This is the flat top of a welding lathe's frame, on which everything else is set up. Datum: x = 0 under the spindle line, y along it, in mm.

1. Below: two steel tubes 100 wide, centred at x = -467 and 133, from y = -160 to 1,790. Between them, flush with their tops, four cross tubes 100 wide, centred at y = -60, 480, 1,150 and 1,690.
2. Rail plate, x ±177, y -292 to 598: M6 at x ±100, y -245, 150, 549.
3. Headstock, two stations: M8 at x ±186, y 1,411.5, 1,611.5, 1,811.5; 6 mm dowels at x -186, y 1,451.5 and 1,651.5, and at x 186, y 1,571.5 and 1,771.5. Its feet reach x ±200 and, along y, 56 past their screws; its housing reaches y 1,884.
4. Beam columns: M10 at x -500 and -298, y 395, 471, 1,489, 1,565. Their feet reach x -520.
5. Cylinder feet: M6 at x ±42, y 620.5 and 1,309.5.
6. Room for four small air valves and a manifold between y 950 and 1,450. M6 for a cable clip at x -440, y 1,060, and for an earth wire, from below, at x -530, y 1,000.
7. Load: 754 N along y, 414 above the top, at the headstock.
8. The top must be flat for alignment. 12 a year.

Everything on top is aligned from this face, so I grind it after it is screwed to the frame. Grinding it loose would let the frame pull it out of flat again. S235 plate of 12.7 mm would finish at 12.4 mm, but 0.3 mm is too little to grind: rolled plate on a welded frame this long is easily 1 mm out of flat, and the wheel would miss the hollows. So order 15 mm plate, which leaves 2.6 mm, sink the screw heads to the finished face, and mill most of it off before grinding.

The outline, 800 x 2,225 mm, holds every foot with a margin: 47 mm beyond the column feet and 33 mm beyond the headstock's. Ten countersunk M6 screws hold it to the tubes. Their heads must be flush, since some lie under the rail plate and the headstock.

All other screw holes are tapped right through, so nobody has to reach a nut underneath. M10 gets 1.2 diameters of thread. The headstock's thrust pulls 754 x 414 / 200 / 2 = 780 N on an M8 screw. Dowel holes at both stations keep its alignment; they are reamed through its feet once it is lined up, not drilled with the rest. Use pins with a pulling thread, as their tops lie inside the feet and a cross tube shuts one hole from below. Pull them before moving it to the other station, where one of them would stand under a foot. The plate is laser-cut, then drilled and tapped.

CAD program (OpenSCAD, mm):

```openscad
// Deck. z is measured from the floor; the ground top lies at z = 830.

$fn = 96;
eps = 0.01;

CLEARANCE = 6.6;  // for M6
SINK = 2.24;  // ISO 10642 head diameter over thread diameter
T34 = 19.05;
TIGHT = 0.02;
DOWEL = 6;  // ISO 2338

DECK_Z = 830;
DECK_X = [-567, 233];
DECK_Y = [-297, 1928];
DECK_CORNER = 20;
BACKBONE_X = [-467, 133];
DECK_T = 12.4;  // once ground
FRAME_TOP = DECK_Z - DECK_T;
RAIL_X = 134;  // either side of the axis
STOP_X = 100;
HEAD_Y = 1884;
HEAD_STEP = 200;  // for short work the headstock is bolted down one step nearer
BLOCK_Y = [45, 300];
EAR_X = 52;
SLIDE_Y = [630, 1300];
DECK_VALVES = [  // x, y, turn
    [95, 1150, 90],
    [-345, 980, 0],
    [-120, 1130, 90],
    [-300, 1260, 90],
    [-380, 1420, 180]
];
DECK_CLIP = [-440, 1060];  // for the clip that holds a sleeve of cables
DECK_EARTH = [-530, 1000];
COLUMN_Y = [433, 1527];

RISER_X = RAIL_X + EAR_X;
RISER_Y = HEAD_Y - (BLOCK_Y[0] + BLOCK_Y[1]) / 2;
RISER_DOWEL_Y = 60;  // from the middle of the riser

module holes(d, places) {
    for (p = places)
        translate(p)
            circle(d = d);
}

module outline() {
    translate([DECK_X[0] + DECK_CORNER, DECK_Y[0] + DECK_CORNER])
        offset(r = DECK_CORNER)
            square([DECK_X[1] - DECK_X[0] - 2 * DECK_CORNER,
                    DECK_Y[1] - DECK_Y[0] - 2 * DECK_CORNER]);
}

deck_screws = [for (x = BACKBONE_X, k = [0:4]) [x, 200 + 390 * k]];

module deck_profile() {
    difference() {
        outline();

        // Deck screws
        holes(CLEARANCE, deck_screws);

        // Rail plate screws
        holes(6, [for (x = [-STOP_X, STOP_X], y = [-245, 150, 549]) [x, y]]);

        // Riser screws: the two stations of the headstock share the middle row
        holes(8, [for (x = [-RISER_X, RISER_X], k = [0:2])
            [x, RISER_Y + HEAD_STEP / 2 - k * HEAD_STEP]]);

        // Cylinder foot screws
        for (i = [0, 1])
            translate([0, SLIDE_Y[i]])
                rotate(180 * i)
                    holes(6, [[-42, -T34 / 2], [42, -T34 / 2]]);

        // Column screws
        holes(10, [for (x = [-500, -298], y = COLUMN_Y, dy = [-38, 38]) [x, y + dy]]);

        // Valve screws
        for (v = DECK_VALVES)
            translate([v[0], v[1]])
                rotate(v[2])
                    holes(4, [[-27, -6], [27, 6]]);

        // Earth screw and sleeve clip screw
        holes(6, [DECK_EARTH, DECK_CLIP]);

        // Riser dowels: reamed through the headstock's foot and the deck once the headstock is lined up
        holes(DOWEL - TIGHT, [for (step = [0, HEAD_STEP], side = [-1, 1])
            [-side * RISER_X, RISER_Y - side * RISER_DOWEL_Y - step]]);
    }
}

module countersink(d) {
    r = SINK * d / 2;
    translate([0, 0, -r])
        cylinder(h = r + eps, r1 = 0, r2 = r + eps);
}

difference() {
    translate([0, 0, FRAME_TOP])
        linear_extrude(height = DECK_T)
            deck_profile();

    for (p = deck_screws)
        translate([p[0], p[1], DECK_Z])
            countersink(6);
}
```
